This is the lower half of a toy drone's plug-in arm, for clockwise rotors. x runs outward from the socket face, y left, z up from the level seam.

- Upper half: seam level to x = 44, then a 70 mm radius down to a 31° slope, ending at x = 126. Width 26 mm at the shoulder, 27 mm at x = 36, 10 mm at the tip.
- Socket: 16.3 × 8.9 mm, 17 mm deep. A groove 1.4 mm wide at y = 3.5, floor at z = −5.3, admits this type only.
- Drive: motor axis x = 25, gear 17.8 mm across at x = 35, lowest point z = −21. It already hangs in the upper half; this part clamps its two ears from below at z = −3.2.
- Plug board: 13.4 × 6.4 × 0.8 mm, upright across the plug from x = −14.7 to −13.9, gripped by the upper half. Its connector, 6 mm wide and 4 mm high, is centred on the seam and stands 2 mm out of the plug's nose.
- Screws, 1.4 mm, from below at (16, ±7.9), (110, 0) and (−6.5, 0).
- Rubber foot at x = 121, seat z = −40.5, stem 2.2 mm with a 3 mm barb.
- Clip-in lens, 26 × 6.4 mm, at x = 90.
- Landing: 3.8 N up at the foot.
- 200,000 a year.

A landing bends the arm with 3.8 × 121 = 460 N mm at the socket. An open shell bends and twists far more than a closed box, so this half must work together with the upper one. I mould it in PP, which bends and recovers, with 0.8 mm walls.

Two ribs carry the plug's side walls through the shoulder. Six teeth on them, 2 mm high with slightly wedged flanks, engage the upper half, and a 1.6 mm peg at x = 66 does the same at the knee. The halves then cannot slide on each other. Four sunk wells take the screws.

The key is 1.2 mm wide and 0.7 mm deep, pointed at its nose so that it finds the groove. Ramps at the shoulder wedge the seated plug.

Round the drive, a pear-shaped wall runs down to z = −23, 2 mm past the motor's shaft, and stays open below. At the tip, a 2.2 mm hole opens into a wider pocket that holds the foot's barb.

The part in CadQuery (millimetres):

```python
"""Arm cover CW."""

import math
import cadquery as cq

# heights count from the seam between the two halves of the housing
SEAM_HEIGHT = 43.5  # above the floor
WALL, ARM_WALL = 0.9, 0.8  # the arms' PP fills thinner than the body's ABS
DRAFT = 1.0
RIB_DRAFT = 0.6
PLAY = 0.15
CLEAR_D = 1.6
WELL_D = 3.0
CLOCKWISE = 1
PLUG_L, PLUG_W = 17, 16
PLUG_HALF = 4.3
KEY_Y, KEY_W, KEY_H = 3.5, 1.2, 0.7  # left or right by the rotor's hand
RAMP_YS, RAMP_L, RAMP_LAND, RAMP_GRIP = (6.4, 7.4), 2.2, 1.5, 0.03  # ramps at nose and shoulder wedge the seated plug
GUSSET_YS, GUSSET_L = (6.5, 7.3), 13
TOOTH_XS, TOOTH_L, TOOTH_H = (-9.5, -3.5, 3.5), 3, 2  # on the gussets: the arm's halves cannot slide, and bend as one beam
PLUG_SCREW_X, PLUG_SCREW_Z = -6.5, -1.6
SOCKET_Y, SOCKET_Z = PLUG_W / 2 + PLAY, PLUG_HALF + PLAY
PITCH = 2.0
STRIP_H, STRIP_PROUD = 4.3, 2
STRIP_PLAY = 0.35  # in the plug's nose: makers' strips are up to 0.4 over their pitches
PCB_T = 0.8
CONTACT_W, CONTACT_H = 13.4, 6.4  # the small boards behind plug and pins
PLUG_BOARD_X = -PLUG_L - STRIP_PROUD + STRIP_H
ARM_L = 126
ARM_WIDTHS = (26.2, 26.9, 27.3, 24.6, 21.2, 17.6, 14.0, 9.8)
ARM_DEPTHS = (5.6, 6.0, 6.0, 5.0, 4.1, 3.8, 3.5, 3.2)
ARM_SIDES = (18, 0.5, 2)  # slope of the sides, edge radius over height, lean of the tip
KNEE_X, KNEE_R, LEG_SLOPE = 44, 70, 31  # the taper bends down as a landing leg
AXIS_X = 35
TIP_CORNER = 0.9
PAN_R, PAN_MOTOR_R, PAN_Z, PAN_DRAFT = 11.2, 7, -23, 2  # round the gears, open below; its rim meets the ground 2 before the motor's shaft
EAR_X, EAR_Y, EAR_Z = 16, 7.9, -3.2  # two screws clamp the carrier between the shells
LEG_SCREW_X, PEG_X, PEG_D, PEG_L = 110, 66, 1.6, 2.2
LENS_X = 90
LENS_L = 26
LENS_W = 6.4
FOOT_X, FOOT_D, FOOT_H = 121, 5.4, 3
FOOT_STEM_D = 2.2
FOOT_STEM_L = 2
FOOT_BARB_D = 3
FOOT_Z = FOOT_H - SEAM_HEIGHT
MODULE = 0.3
PINION_TEETH = 9
GEAR_TEETH = 58
SWELL = 0.03  # the carrier is moulded short by half of what nylon grows between the two shafts
MOTOR_X = AXIS_X - MODULE * (PINION_TEETH + GEAR_TEETH) / 2 + SWELL


def tan(degrees):
    return math.tan(math.radians(degrees))


def post(x, y, root, tip, d, draft=RIB_DRAFT):
    """A round boss or cored hole along z, d across at its tip and wider toward its root."""
    length = abs(tip - root)
    plane = cq.Plane(origin=(x, y, root), xDir=(0.6, 0.8, 0), normal=(0, 0, tip - root))
    if not draft:
        solid = cq.Solid.makeCylinder(d / 2, length)
    else:
        solid = cq.Solid.makeCone(d / 2 + length * tan(draft), d / 2, length)
    return cq.Workplane(obj=solid.moved(cq.Location(plane)))


def rib(xs, ys, root, tip, draft=RIB_DRAFT):
    """A rib or pocket along z that spans xs and ys at its tip and is wider toward its root."""
    grow = abs(tip - root) * tan(draft)
    return (
        cq.Workplane("XY", origin=(sum(xs) / 2, sum(ys) / 2, root))
        .rect(abs(xs[1] - xs[0]) + 2 * grow, abs(ys[1] - ys[0]) + 2 * grow)
        .extrude(tip - root, taper=draft)
    )


def both(*ys):
    """A span across and its mirror image."""
    return [ys, tuple(-y for y in ys)]


def prism(points, ys):
    """An outline seen from the side, run across the span ys."""
    return cq.Workplane("XZ", origin=(0, max(ys), 0)).polyline(points).close().extrude(max(ys) - min(ys))


def drafted(points, root, tip):
    """A rib along z that has this outline at its tip and is wider toward its root."""
    return (
        cq.Workplane("XY", origin=(0, 0, root))
        .polyline(points)
        .close()
        .offset2D(abs(tip - root) * tan(RIB_DRAFT), "intersection")
        .extrude(tip - root, taper=RIB_DRAFT)
    )


KNEE_END_X = KNEE_X + KNEE_R * math.sin(math.radians(LEG_SLOPE))
ARM_STEP = ARM_L / (len(ARM_WIDTHS) - 1)


def seam(x):
    """Height of the arm's seam: level, then round the knee, then straight down the leg."""
    bent = min(max(x, KNEE_X), KNEE_END_X) - KNEE_X
    return math.sqrt(KNEE_R**2 - bent**2) - KNEE_R - max(x - KNEE_END_X, 0) * tan(LEG_SLOPE)


def row(values, x):
    """A column of the arm's table at x, on a smooth curve through its rows."""
    values = [2 * values[0] - values[1], *values, 2 * values[-1] - values[-2]]
    k = min(max(int(x / ARM_STEP), 0), len(values) - 4)
    t, (a, b, c, d) = x / ARM_STEP - k, values[k : k + 4]
    return b + t * (c - a + t * (2 * a - 5 * b + 4 * c - d + t * (3 * (b - c) + d - a))) / 2


def skin_z(x):
    """Height of the arm's underside."""
    return seam(x) - row(ARM_DEPTHS, x)


def arm_section(x, inset):
    """The arm's half section at x, with sloped sides and round edges; it runs on past the seam."""
    slope, roundness, _ = ARM_SIDES
    full = abs(skin_z(x) - seam(x))
    height = full - inset * math.hypot(1, skin_z(x + 0.5) - skin_z(x - 0.5))
    half = row(ARM_WIDTHS, x) / 2 - inset / math.cos(math.radians(slope))
    right = [(half - h * tan(slope), seam(x) - h) for h in (height, -5)]
    left = [(-y, z) for y, z in reversed(right)]
    section = cq.Wire.makePolygon([cq.Vector(x, y, z) for y, z in right + left], close=True)
    corners = [v for v in section.Vertices() if v.Center().z < seam(x)]
    return section.fillet2D(roundness * full - 0.85 * inset, corners)


def seam_side():
    """All that lies below the arm's seam."""
    middle = (KNEE_X + KNEE_END_X) / 2
    return (
        cq.Workplane("XZ", origin=(0, 60, 0))
        .moveTo(KNEE_X, 0)
        .threePointArc((middle, seam(middle)), (KNEE_END_X, seam(KNEE_END_X)))
        .lineTo(170, seam(170))
        .lineTo(170, -120)
        .lineTo(-60, -120)
        .lineTo(-60, 0)
        .close()
        .extrude(120)
    )


def pear(gear_r, motor_r, z):
    """The outline round the gear and the motor beside it."""
    sine = (gear_r - motor_r) / (AXIS_X - MOTOR_X)
    ends = [(x - r * sine, r * math.sqrt(1 - sine**2)) for x, r in ((AXIS_X, gear_r), (MOTOR_X, motor_r))]
    mirrored = [(x, -y) for x, y in ends]
    return (
        cq.Workplane("XY", origin=(0, 0, z))
        .moveTo(*mirrored[0])
        .threePointArc((AXIS_X + gear_r, 0), ends[0])
        .lineTo(*ends[1])
        .threePointArc((MOTOR_X - motor_r, 0), mirrored[1])
        .close()
    )


def arm_form(inset=0):
    """The lower half of the arm with its plug and its gear pan, or with an inset the room in it."""
    lean = ARM_SIDES[2]
    tip = ARM_L - inset / math.cos(math.radians(lean))
    ends = [(inset + h * tan(DRAFT), -h) for h in (-70, 70)] + [(tip - h * tan(lean), seam(ARM_L) - h) for h in (60, -15)]
    plug_y = PLUG_W / 2 - inset
    sections = [arm_section(-2 + k * (ARM_L + 6) / 16, inset) for k in range(17)]

    plug = rib((inset - PLUG_L + 0.07, 4), (0.07 - plug_y, plug_y - 0.07), 4, inset - PLUG_HALF, DRAFT)
    barrel = pear(PAN_R - inset, PAN_MOTOR_R - inset, -3).extrude(PAN_Z + 3 - inset, taper=PAN_DRAFT)
    form = cq.Workplane(obj=cq.Solid.makeLoft(sections)).intersect(prism(ends, (-30, 30)))
    if not inset:
        plug = plug.faces("<Z").edges("<X").chamfer(0.5)
        plug = (
            plug.edges()
            .filter(lambda e: e.Center().x < 1 - PLUG_L and e.Length() > 5 and abs(e.Center().y) > 5)
            .chamfer(0.4)
        )
        barrel = barrel.faces("<Z").edges().fillet(0.4)
        form = form.faces(">X").edges("not >Z").fillet(TIP_CORNER)
    return form.union(plug).union(barrel)


def board_slot():
    """The ribs in the cover's half of the plug that lead the plug board in."""
    play = 0.1
    faces = (PLUG_BOARD_X - play, PLUG_BOARD_X + PCB_T + play)
    spans = ((ARM_WALL / 2 - PLUG_L, faces[0]), (faces[1], faces[1] + ARM_WALL))
    root, flare = ARM_WALL / 2 - PLUG_HALF, 0.4
    lead_in = prism(
        [(faces[0] - flare, 0.1), (faces[1] + flare, 0.1), (faces[1] - 0.1, -1), (faces[0] + 0.1, -1)],
        (-PLUG_W, PLUG_W),
    )
    ribs = [rib(xs, ys, root, 0).cut(lead_in) for xs in spans for ys in both(CONTACT_W / 2 - 0.9, PLUG_W / 2 - ARM_WALL / 2)]
    ribs += [rib((faces[0] - 0.4, faces[1] + 0.4), ys, root, -CONTACT_H / 2) for ys in both(3.6, 4.4)]
    return ribs


def connector_window():
    return rib((-PLUG_L - 1, ARM_WALL + 0.2 - PLUG_L), (-1.5 * PITCH - STRIP_PLAY, 1.5 * PITCH + STRIP_PLAY), 1, -PITCH - STRIP_PLAY)


LEG_SCREW_Z = round(skin_z(LEG_SCREW_X) + 1.8, 1)
EAR_SCREWS = [(EAR_X, y, EAR_Z - WALL) for y in (EAR_Y, -EAR_Y)]
LEG_SCREW, PLUG_SCREW = (LEG_SCREW_X, 0, LEG_SCREW_Z), (PLUG_SCREW_X, 0, PLUG_SCREW_Z)
COVER_SCREWS = [*EAR_SCREWS, LEG_SCREW, PLUG_SCREW]
PEG_Z = round(seam(PEG_X), 1)
LENS_SLOPE = math.degrees(math.atan((skin_z(LENS_X - 10) - skin_z(LENS_X + 10)) / 20))


def gussets():
    """Two ribs that carry the plug's side walls on through the shoulder."""
    start, full = PLUG_BOARD_X + PCB_T + ARM_WALL / 2, TOOTH_XS[-1] + TOOTH_L
    slope = prism([(start, 0), (full, 0), (GUSSET_L, -6), (GUSSET_L, -9), (start, -9)], (-20, 20))
    return [rib((start + 0.2, 20), ys, -10, 1).intersect(slope) for ys in both(*GUSSET_YS)]


def gusset_teeth(ys):
    """The teeth on the cover's gussets; the flanks wedge as the screws draw."""
    flank = lambda z: TOOTH_L / 2 - z * tan(3)
    tooth = [(way * flank(z), z) for way, z in ((-1, -0.3), (1, -0.3), (1, TOOTH_H), (-1, TOOTH_H))]
    return [prism([(at + x, z) for x, z in tooth], span) for at in TOOTH_XS for span in both(*ys)]


def shoulder_ramps():
    """The ramps at the plug's root that wedge it in the mouth: two on the cover's back, and two on its sides."""
    start, top = -RAMP_LAND - RAMP_L, SOCKET_Z + RAMP_GRIP
    ramp = [(start, 0.1 - PLUG_HALF), (-RAMP_LAND, -top), (0.4, -top), (0.4, 0.1 - PLUG_HALF)]
    ramps = [prism(ramp, ys) for ys in both(*RAMP_YS)]
    wide, inside = SOCKET_Y + RAMP_GRIP + 0.01, PLUG_W / 2 - ARM_WALL / 2
    flank = [(start, inside), (start, PLUG_W / 2 - 0.15), (-RAMP_LAND, wide), (0.4, wide), (0.4, inside)]
    ramps += [drafted([(x, way * y) for x, y in flank], 0, 0.8 - PLUG_HALF) for way in (1, -1)]
    return ramps


hand = CLOCKWISE

bosses = [post(x, y, z - 5, z + WALL, WELL_D + 2 * ARM_WALL) for x, y, z in COVER_SCREWS]
bosses += [post(PEG_X, 0, PEG_Z - 10, PEG_Z, PEG_D + 0.4), *gussets()]
key = [(0.5, KEY_W / 2), (2.5 - PLUG_L, KEY_W / 2), (1 - PLUG_L, 0.25)]  # pointed at its nose
key_outline = [(x, hand * KEY_Y + y) for x, y in key + [(x, -y) for x, y in reversed(key)]]

cover = arm_form().intersect(seam_side())
cover = cover.union(post(FOOT_X, 0, seam(FOOT_X) - 1.5, FOOT_Z, FOOT_D - 0.4, 3))
cover = cover.union(drafted(key_outline, ARM_WALL / 2 - PLUG_HALF, -PLUG_HALF - KEY_H))
for ramp in shoulder_ramps():
    cover = cover.union(ramp)
cover = cover.cut(arm_form(ARM_WALL))

mid_wall = arm_form(ARM_WALL / 2)
for part in [boss.intersect(mid_wall) for boss in bosses] + board_slot():
    cover = cover.union(part)
for tooth in gusset_teeth((GUSSET_YS[0], PLUG_W / 2 - ARM_WALL - 0.1)):
    cover = cover.union(tooth)
cover = cover.union(post(PEG_X, 0, PEG_Z, PEG_Z + PEG_L - 0.5, PEG_D, 0))
cover = cover.union(post(PEG_X, 0, PEG_Z + PEG_L - 0.5, PEG_Z + PEG_L, PEG_D - tan(30), 30))

cover = cover.cut(connector_window())
for x, y, z in COVER_SCREWS:
    cover = cover.cut(post(x, y, z - 5, z, WELL_D))
    cover = cover.cut(post(x, y, z - 1, z + 2, CLEAR_D, 0))
cover = cover.cut(post(FOOT_X, 0, FOOT_Z - 1, seam(FOOT_X), FOOT_STEM_D, 0))
cover = cover.cut(post(FOOT_X, 0, seam(FOOT_X), FOOT_Z + FOOT_STEM_L, FOOT_BARB_D + 0.2))

# window for the light
window = (
    cq.Workplane("XY", origin=(LENS_X + 0.2, 0, seam(LENS_X) - 20))
    .rect(LENS_L * math.cos(math.radians(LENS_SLOPE)) + 0.9, LENS_W + 2 * PLAY)
    .extrude(30)
    .edges("|Z")
    .fillet(1.5)
)
cover = cover.cut(window)

result = cover
```
